This hollow shaft joins motor and strain wave gear at 2,000 r/min. Stations run from its front end. Outside: a flexible bearing, 75 bore, 4 to 19, to be held oval by ±0.55 on the radius; a ball bearing, 60 bore, 32 to 42; a pressed seal sleeve, 59 bore, 42 to 60; rotor hub and brake hub, 58 bore, 60 to 103.5, sharing a 6 mm key, 36 long, centred at 84.5, with a retaining ring behind them; a bearing, 55 bore, 117.5 to 124.5; an encoder hub, 53 bore, to 130, with two set screws at 126.8, 90° apart. Inside the nose: a bearing, 65 outside, 4 to 11, its spring to 13, and a 58 mm seal to 17. A 45 mm tube runs through, nearly still; the seal runs on a 50 mm sleeve on it, which ends at 22 and is coned down to 46.5 over its last 4 mm. The rotor side is fitted from the rear, the flexible bearing from the front. Torque peaks at 18.5 N m, gear thrust at 700 N. Build 400 a year.

The order of fitting shapes the outside. From the 60 bearing rearward each seat is smaller than the one before, so every piece slides freely until it reaches its own.

It is turned from tempered 42CrMo4 bar and its seats are ground. The cam is milled last, true to those seats: an oval of 38.06 and 36.96 half axes, 15 wide, which springs the 75 bearing by 0.55 each way. A 79 collar, 5 wide, stops that bearing at the back, and a groove of 70.5 in the nose takes a retaining ring at the front.

The cam's load also squeezes the bearing inside the nose. The collar stiffens it, and the bore narrows to 49 soon after the seal so that there is full wall close behind.

A 49 bore leaves 2 mm round the tube and 4.5 mm of wall under the rotor. The keyway is 2.5 deep. Two flats for the set screws fix the encoder's angle.

The model, in FreeCAD:

```python
"""Cam shaft. Its front end lies at z = 6, so z is the brief's station plus 6."""

import FreeCAD as App
import Part
from FreeCAD import Vector

EDGE = 0.5
SEAM = 0.3
LEAD = 0.6
SLIDE_PLAY = 0.04
SEAT_PLAY = 0.02
SEAT_GRIP = 0.02
SLEEVE_GRIP = 0.04
MODULE = 0.5
WAVE = 1.1 * MODULE  # the cam's rise: over the balls the teeth mesh 0.6 deep at its lobes and clear by 0.5 between them
CAM_D = 75
CAM_W = 15
Z_CAM = 10
CAM_LEAD = 2.5
NOSE_D = 72
Z_NOSE = 6
FRONT_BEARING = (50, 65, 7)
MAIN_BEARING = (60, 78, 10)
REAR_BEARING = (55, 68, 7)
FRONT_SEAL = (50, 58, 4)
Z_FRONT_SEAL = 19
Z_MAIN = 38
Z_REAR = 123.5
Z_TUBE_SLEEVE_END = 28
SHAFT_SLEEVE_BORE = 59
CAM_CLIP = (70.5, 0.8, 4)
HUB_CLIP = (56.7, 0.8, 3)
CLIP_PLAY = 0.1
FLOAT = 0.5
SHAFT_BORE, CAM_COLLAR, SHAFT_WAIST, ROTOR_SEAT, Z_SHAFT_END = 49, 79, 64, 58, 136
Z_COLLAR_END = 30  # the collar and the full wall behind the slim front seal keep the loaded cam from pinching the bearing inside it
Z_ROTOR = 66
KEY_W = 6
KEY_L = 36
KEY_SUNK = 2.5
Z_KEY = 90.5
HUB_L = 9
Z_HUB = 100.5
ENCODER_BORE = 53
Z_ENCODER_SCREW = 132.8
SET_SCREWS, FLAT, FLAT_W = (0, 90), 0.5, 4  # two flats on the shaft give the encoder its angle


def groove(d, floor, z, width):
    return [(d, z), (floor, z), (floor, z + width), (d, z + width)]


Z_MAIN_END = Z_MAIN + MAIN_BEARING[2]
Z_REAR_END = Z_REAR + REAR_BEARING[2]
Z_FRONT_SEAL_END = Z_FRONT_SEAL + FRONT_SEAL[2]
Z_CAM_CLIP = Z_CAM - CAM_CLIP[1]
Z_HUB_CLIP = Z_HUB + HUB_L
MAIN_SEAT, REAR_SEAT, HUB_SEAT = MAIN_BEARING[0] + SEAT_GRIP, REAR_BEARING[0] + SEAT_GRIP, ROTOR_SEAT - SLIDE_PLAY  # m5, m5, f7
FRONT_BORE = FRONT_BEARING[1] + SEAT_PLAY  # H7
ENCODER_SEAT = ENCODER_BORE - SLIDE_PLAY
SLEEVE_SEAT = SHAFT_SLEEVE_BORE + SLEEVE_GRIP
# the clip groove's rear wall runs straight on into the cam's front face
SHAFT = ([(NOSE_D, Z_NOSE, SEAM), *groove(NOSE_D, CAM_CLIP[0], Z_CAM_CLIP - CLIP_PLAY, CAM_CLIP[1] + CLIP_PLAY)[:3],
          (CAM_COLLAR, Z_CAM, CAM_LEAD), (CAM_COLLAR, Z_COLLAR_END, EDGE),
          (SHAFT_WAIST, Z_COLLAR_END, -2), (SHAFT_WAIST, Z_MAIN, SEAM),
          (MAIN_SEAT, Z_MAIN), (MAIN_SEAT, Z_MAIN_END - 1), (SLEEVE_SEAT, Z_MAIN_END), (SLEEVE_SEAT, Z_ROTOR - 2),
          (HUB_SEAT, Z_ROTOR), *groove(HUB_SEAT, HUB_CLIP[0], Z_HUB_CLIP, HUB_CLIP[1] + CLIP_PLAY),
          (HUB_SEAT, Z_REAR, SEAM), (REAR_SEAT, Z_REAR),
          (REAR_SEAT, Z_REAR_END - FLOAT, SEAM), (ENCODER_SEAT, Z_REAR_END - FLOAT), (ENCODER_SEAT, Z_SHAFT_END, SEAM)],
         [(FRONT_BORE, Z_NOSE, LEAD), (FRONT_BORE, Z_FRONT_SEAL), (FRONT_SEAL[1], Z_FRONT_SEAL, LEAD),
          (FRONT_SEAL[1], Z_FRONT_SEAL_END), (SHAFT_BORE + 4, Z_FRONT_SEAL_END), (SHAFT_BORE, Z_TUBE_SLEEVE_END),
          (SHAFT_BORE, Z_SHAFT_END, EDGE)])


def half_section(outside, inside):
    """The sketch that a turned piece is revolved from."""
    corners = [*outside, *reversed(inside)]
    points = [Vector(c[0] / 2, 0, c[1]) for c in corners]
    edges = []
    first = last = None
    for i, corner in enumerate(corners):
        p = points[i]
        size = corner[2] if len(corner) == 3 else 0
        if size:
            back = (points[i - 1] - p).normalize()
            ahead = (points[(i + 1) % len(points)] - p).normalize()
            start, end = p + back * abs(size), p + ahead * abs(size)
        else:
            start = end = p
        if last is None:
            first = start
        else:
            edges.append(Part.LineSegment(last, start).toShape())
        if size > 0:
            edges.append(Part.LineSegment(start, end).toShape())
        elif size < 0:  # a fillet in a square corner
            inward = back + ahead
            centre = p + inward * -size
            middle = centre + inward.normalize() * size
            edges.append(Part.Arc(start, middle, end).toShape())
        last = end
    edges.append(Part.LineSegment(last, first).toShape())
    return Part.Face(Part.Wire(edges))


CAM_AXES = ((CAM_D + SEAT_GRIP) / 2 + WAVE, (CAM_D + SEAT_GRIP) / 2 - WAVE)

shaft = half_section(*SHAFT).revolve(Vector(0, 0, 0), Vector(0, 0, 1), 360)

# the oval cam, finish milled true to the ground seats and not ground
oval = Part.Face(Part.Wire([Part.Ellipse(Vector(0, 0, Z_CAM), *CAM_AXES).toShape()]))
ring = Part.makeCylinder(CAM_COLLAR, CAM_W, Vector(0, 0, Z_CAM)).cut(oval.extrude(Vector(0, 0, CAM_W)))
shaft = shaft.cut(ring)

x, r, reach = ROTOR_SEAT / 2, KEY_W / 2, (KEY_L - KEY_W) / 2
low, high = Z_KEY - reach, Z_KEY + reach
slot = Part.Wire([
    Part.LineSegment(Vector(x, r, low), Vector(x, r, high)).toShape(),
    Part.Arc(Vector(x, r, high), Vector(x, 0, high + r), Vector(x, -r, high)).toShape(),
    Part.LineSegment(Vector(x, -r, high), Vector(x, -r, low)).toShape(),
    Part.Arc(Vector(x, -r, low), Vector(x, 0, low - r), Vector(x, r, low)).toShape(),
])
shaft = shaft.cut(Part.Face(slot).extrude(Vector(-KEY_SUNK, 0, 0)))

for angle in SET_SCREWS:
    flat = Part.makeBox(FLAT, ENCODER_BORE / 2, FLAT_W,
                        Vector(ENCODER_BORE / 2 - FLAT, -ENCODER_BORE / 4, Z_ENCODER_SCREW - FLAT_W / 2))
    flat.rotate(Vector(0, 0, 0), Vector(0, 0, 1), angle)
    shaft = shaft.cut(flat)

result = shaft
Part.show(result)
```
